Until a satellite is ready to fly, something in its side must hold a safety contact open. It is drawn out by hand as the last act before launch, and a streamer marks it. Two are needed a year.

Datum: the outer face of the side panel, on the jack's axis; depths inward, in mm.

- The panel is 1.6 thick, with a hole of 4.5.
- A standard 3.5 mm audio jack begins at depth 7.8. It takes a plug 14 deep, in a bore of 3.55.
- The jack's contact spring rests in a plug's neck, 3.0 to 3.6 behind its tip, and must hold the pin in.
- A folded solar wing begins 8.2 from the axis. The pin must come out past it.
- The streamer's ring is of wire up to 1.4.
- Handled many times in a clean room; it must not shed paint or rust.

The jack decides the inner end: a 3.5 mm shank with a standard plug's tip. A cone opens the contact spring, which then drops into a neck of 2.5 mm and holds the pin until it is pulled.

The tip must reach 7.8 + 14 = 21.8 mm below the panel, so the shank is that long. A grip 8 mm in diameter and 4 mm high lands on the panel round the 4.5 mm hole and sets the depth, so the pin cannot be pushed against the jack's end. Its radius of 4 mm leaves 4.2 mm to the folded wing, so the pin draws straight out. The cross hole for the streamer's ring is 2.4 mm. A hole of 1.6 mm would take the wire but not the ring: it runs straight through 8 mm of grip and leaves 1.4 mm wire only 0.2 mm of play, so a round ring would have to be over 80 mm across to pass. A 25 mm ring of that wire needs a hole of 2.15 mm; 2.4 mm passes it freely and leaves 0.8 mm of steel above and below.

Because it only has to work the contact, the whole pin can be one piece of metal without a plug's insulated rings. It is turned from 303 stainless, tip, neck and shank in one chucking. Passivated bare steel has no coating to wear off in the jack.

The model, in CadQuery:

```python
"""Pull pin. Remove before flight: a 3.5 mm plug's tip on a shank that reaches the jack. z = 0 lies on the panel."""

import cadquery as cq

SIDE = 100
HALF = SIDE / 2
PCB = 1.6
PANEL_FACE = HALF + PCB
JACK_AT, JACK, JACK_DEEP = (-35.3, 10), (17, 6, 5), 14  # for a 3.5 mm plug (IEC 60603-11)
PULL_PIN_D = 3.5
GRIP = (8, 4)


def turned(profile):
    """A body of revolution about z, from (radius, z) corners."""
    return cq.Workplane("XZ").polyline(profile).close().revolve(360, (0, 0), (0, 1))


PIN_TIP = -(PANEL_FACE + JACK_AT[0] - JACK[0] / 2 + JACK_DEEP)
PULL_PIN_NECK = [(1.5, PIN_TIP + 1.6), (1.25, PIN_TIP + 3), (1.25, PIN_TIP + 3.6), (PULL_PIN_D / 2, PIN_TIP + 4.4)]
PULL_PIN = [(0, PIN_TIP), (0.7, PIN_TIP), (1.5, PIN_TIP + 1.2), *PULL_PIN_NECK, (PULL_PIN_D / 2, 0), (GRIP[0] / 2, 0), (GRIP[0] / 2, GRIP[1] - 0.4), (GRIP[0] / 2 - 0.4, GRIP[1]), (0, GRIP[1])]

# for the streamer's ring, wide enough for its curve
ring_hole = cq.Workplane("YZ", origin=(0, 0, GRIP[1] / 2)).circle(1.2).extrude(GRIP[0], both=True)

result = turned(PULL_PIN).cut(ring_hole)
```
